To throw off a used tip, the thumb pushes this slider 10 mm down the back of a pipette with up to 25 N. Heights are from the handle's lower face, distances from the pipette's axis. It runs in a channel whose floor lies at 10.75 mm below and 9.9 mm at the top, its back at 15.4 and 17.1 mm, with a half width of 5.35 and 6.2 mm. The channel's rim, at 97.9 mm, must end the stroke. The handle's top line, 116.2 mm high at the axis, falls by 0.16 mm per mm outwards, and the slider's top carries it on. A return spring, Ø3.2 mm, stands 11.8 mm out on a fixed lug at 80 mm. The lug is 3.2 mm wide and reaches out to 13.4 mm. At the bottom the slider drives a collar by a ledge at 1.6 mm, 7.8 mm wide. Above the ledge is an arrowhead, 7.3 mm wide on a 2 mm web, with its underside at 4.1 mm, standing 10.8 to 13.7 mm out; the slider must hold on to it and still release it for cleaning. We plan 50,000 a year, wiped with ethanol.

The spring's lug stands inside the channel, so the slider becomes a trough, open towards the axis, that passes over it. Walls of 1.2 mm keep it stiff and light. Its section tapers with the channel and is sized for the end of the stroke, where the fit is tightest, with 0.2 mm of play.

The thumb pad's underside is at 107.9 mm and lands on the rim after 10 mm. The spring pushes up under it, kept in line by three ribs.

The lower end is a fork. Its two feet press on the ledge's outer edges, at about 25 N / 5.2 mm² = 4.8 MPa. They are also hooks, reaching 0.7 mm under each side of the arrowhead and undercut by 15°, so a pull draws them in. Inside the channel they cannot spread; pushed out below it, they can.

Acetal slides well in a plastic channel and springs back. A two-plate mould with one core forms trough, ribs and hooks.

The model, in CadQuery:

```python
"""Ejector pusher."""

from math import radians, tan
import cadquery as cq

DRAFT = 0.009  # half a degree a side
PLAY = 0.1
CREST_H = 116.2
CREST_SLOPE = 0.16
CHANNEL_H = 97.9
CHANNEL_X = (17, 18.7)
CHANNEL_WALL = 1.55
WAY_X, WAY_W = 10.75, 5.35  # the pusher's way at the lower face: its floor and half width
LUG_H = 80
LUG_X = 13.4
LUG_W = 1.6
LEDGE_H = 1.6
LEDGE_X = 15
ARROW_X = (9.7, 10.8, 13.7)
ARROW_W = 3.65
FORK_H, BARB_H, BARB, UNDERCUT = 15, 4.1, 0.7, tan(radians(15))  # the pusher's forked end hooks under it
PUSHER_PLAY, PUSHER_WALL = 0.2, 1.2  # the play is that at the end of the stroke
FOOT_H = LEDGE_H + 0.35  # room for the latch to snap home
EJECT, PAD_X, PAD_W, PAD_WALL = 10, 25.6, 7, 1.5
PAD_H = CHANNEL_H + EJECT
PUSHER_X = WAY_X + DRAFT * EJECT + PLAY


def way_x(h):
    return WAY_X - DRAFT * h


def way_back(h):
    return CHANNEL_X[0] - CHANNEL_WALL + (CHANNEL_X[1] - CHANNEL_X[0]) * h / CHANNEL_H


def crest(x):
    return CREST_H - CREST_SLOPE * x


def channel_section(h, front, back, half_w, lean, corner):
    """A section of the pusher or its hollow, narrowing by lean to its rounded back."""
    points = [(front, -half_w), (back, lean - half_w), (back, half_w - lean), (front, half_w), (front, -half_w)]
    section = cq.Sketch().polygon(points).vertices(">X").fillet(corner)
    return section.moved(cq.Location((0, 0, h)))


def pusher_section(h, wall=0.0):
    low = h - EJECT  # the way narrows downward: each section fits where its stroke ends
    front = way_x(low) + PLAY - (1 if wall else 0)
    return channel_section(h, front, way_back(low) - PUSHER_PLAY - wall, WAY_W + DRAFT * low - PUSHER_PLAY - wall, 0.12, 1.6 - wall)


def barb_h(y):
    return BARB_H + UNDERCUT * (ARROW_W - y)


def pusher_room():
    """The hollow of the pusher: its trough and the coring of the pad."""
    point = ARROW_W - BARB
    room = (
        cq.Workplane("XY")
        .placeSketch(*[pusher_section(h, PUSHER_WALL) for h in (0, PAD_H)])
        .loft(ruled=True)
    )
    for side in (1, -1):  # three ribs keep the spring over its seat
        rib = (
            cq.Workplane("YZ", origin=(8, side * (LUG_W + 0.85), (PAD_H + LUG_H) / 2 + 1))
            .rect(0.85, PAD_H - LUG_H)
            .workplane(offset=9)
            .rect(0.85 + 0.3, PAD_H - LUG_H + 0.3)
            .loft(ruled=True)
        )
        room = room.cut(rib)
    room = room.cut(
        cq.Workplane("XY", origin=(LUG_X + 0.3, 0, LUG_H + 1))
        .box(3.5, 0.9, PAD_H - LUG_H, centered=(False, True, False))
    )
    # the fork's two hooks, which also bear on the ledge
    hook = (
        cq.Workplane("YZ")
        .polyline([(point, 0), (WAY_W, 0), (WAY_W, barb_h(WAY_W)), (point, barb_h(point))])
        .close()
        .extrude(LEDGE_X)
    )
    room = room.cut(hook).cut(hook.mirror("XZ"))
    coring = cq.Workplane("YZ")
    for x, half_w in ((9, PAD_W - PAD_WALL - 0.4), (PAD_X - 3.5, PAD_W - PAD_WALL - 1.6)):
        coring = coring.copyWorkplane(
            cq.Workplane("YZ", origin=(x, 0, PAD_H + PAD_WALL + 0.02 * (x - 9)))
        ).rect(2 * half_w, crest(x) - PAD_H - 2 * PAD_WALL - 0.3, centered=(True, False))
    return room.union(coring.loft(ruled=True))


# thumb pad
plan = (
    cq.Sketch()
    .polygon([
        (5, -PAD_W - 0.2),
        (PAD_X, 0.9 - PAD_W),
        (PAD_X + 0.1, 0),
        (PAD_X, PAD_W - 0.9),
        (5, PAD_W + 0.2),
        (5, -PAD_W - 0.2),
    ])
    .vertices("not(<X or >X)")
    .fillet(4.5)
    .reset()
    .vertices(">X")
    .fillet(30)
)
profile = (
    cq.Workplane("XZ")
    .polyline([(5, PAD_H - 0.08), (30, PAD_H + 0.32), (30, crest(30) - 0.1), (5, crest(5) - 0.1)])
    .close()
    .extrude(10, both=True)
)
pad = (
    cq.Workplane("XY", origin=(0, 0, PAD_H - 1))
    .placeSketch(plan)
    .extrude(10)
    .intersect(profile)
    .faces("<Z or >Z")
    .edges("not <X")
    .fillet(1.3)
)
pad = pad.intersect(
    cq.Workplane(cq.Plane(origin=(PUSHER_X, 0, 0), xDir=(0, 1, 0), normal=(1, 0, DRAFT)))
    .rect(300, 300)
    .extrude(50)
)

# blade
blade = (
    cq.Workplane("XY")
    .placeSketch(*[pusher_section(h) for h in (0, PAD_H + 2)])
    .loft(ruled=True)
)
pusher = pad.union(blade).intersect(
    cq.Workplane(cq.Plane(origin=(WAY_X, 0, FOOT_H), xDir=(0, 1, 0), normal=(-0.012, 0, 1)))
    .rect(100, 100)
    .extrude(150)
)
pusher = pusher.cut(pusher_room())
# the fork can spread only when it is pressed out of the channel
pusher = pusher.cut(
    cq.Workplane("XY", origin=(ARROW_X[2], 0, 0))
    .box(3, 2 * WAY_W, FORK_H, centered=(False, True, False))
)

result = pusher
```
